This piece joins the two long base beams of a wheeled lifting table and carries its column. Take the column's axis as the datum, x along the beams.

The beams' facing sides lean 75 degrees from horizontal, spreading upward. They are 378 mm apart at 181 mm above the floor, which is the level for your underside. The column's foot, 130 x 170 mm, stands on top and has M6 threads at (±58, ±78).

Several things hang through from the foot: a nut and 16 mm washer at (6, -25), a 22 mm tube at (-24, 44), an 18 mm grommet at (-43, 0), an earth screw with an 8 mm tag at (-39, -52), and two small screw heads at (-34, ±21). Two ribs will support you from below at x = ±80.

The column brings down about 2,500 N and a moment of 500 N·m along x. The floor gets wet. We need 200 a year.

The moment pulls on two foot screws at a time: 500 / 0.116 / 2 = 2,150 N each. The ribs sit 22 mm outside those screws, so the plate only has to bridge a short distance and 4 mm S235 is enough.

It is laser cut in one flat piece, 580 x 378 mm, MIG welded to the beams along both long edges and to both ribs, and powder coated with them. The rib welds matter: the foot screws pull the plate upward, and ribs that only lay under it couldn't hold it down.

The screw holes are 6.6 mm. The nut and the tube each get a 24 mm hole. The grommet, earth tag and two small screw heads share one 28 x 86 mm window with 6 mm corners, centred on x = -40, so the leads can run between them. A 7 mm bridge remains between that window and the tube's hole. The window ends at x = -54, 2 mm beyond the grommet. A 26 mm window centred on the earth screw would leave the grommet no clearance: both would end at x = -52, and the foot can shift 0.3 mm in its screw holes, so the rubber rim could be pinched under it. There are no bends or threads, so the laser finishes the part.

The model, in OpenSCAD:

```openscad
// Centre plate.

$fn = 96;

SIDES = [-1, 1];
CLEAR_6 = 6.6;  // clearance hole, M6

BEAM_T = 4;
BEAM_W = 100;
BEAM_Y = 257;
BEAM_Z = 225;
BEAM_BEND = 75;
DECK_L = 580;  // centre plate: length
DECK_Z = 181;  // centre plate: underside
DECK_W = 2 * (BEAM_Y - BEAM_W / 2 - 2 * BEAM_T * tan(BEAM_BEND / 2) - (BEAM_Z - DECK_Z) / tan(BEAM_BEND));
OUTER = [130, 170];
PORT_IN = 7;
CONDUIT = [-24, 44];
SPINDLE = [6, -25];
FOOT_EARTH = [-39, -52];

function corners(x, y) = [for (i = SIDES, j = SIDES) [i * x, j * y]];

function ports(size) = corners(size[0] / 2 - PORT_IN, size[1] / 2 - PORT_IN);

// for the mains leads and the foot plate's earth; ends 2 mm beyond the leads' grommet
module opening() {
    translate([FOOT_EARTH[0] - 1, -17])
        offset(r = 6)
            offset(delta = -6)
                square([28, 86], center = true);
}

module plate() {
    linear_extrude(height = BEAM_T)
        difference() {
            square([DECK_L, DECK_W], center = true);
            for (p = ports(OUTER))
                translate(p)
                    circle(d = CLEAR_6);
            for (p = [SPINDLE, CONDUIT])
                translate(p)
                    circle(d = 24);  // room for the spindle's nut and the conduit
            opening();
        }
}

plate();
```
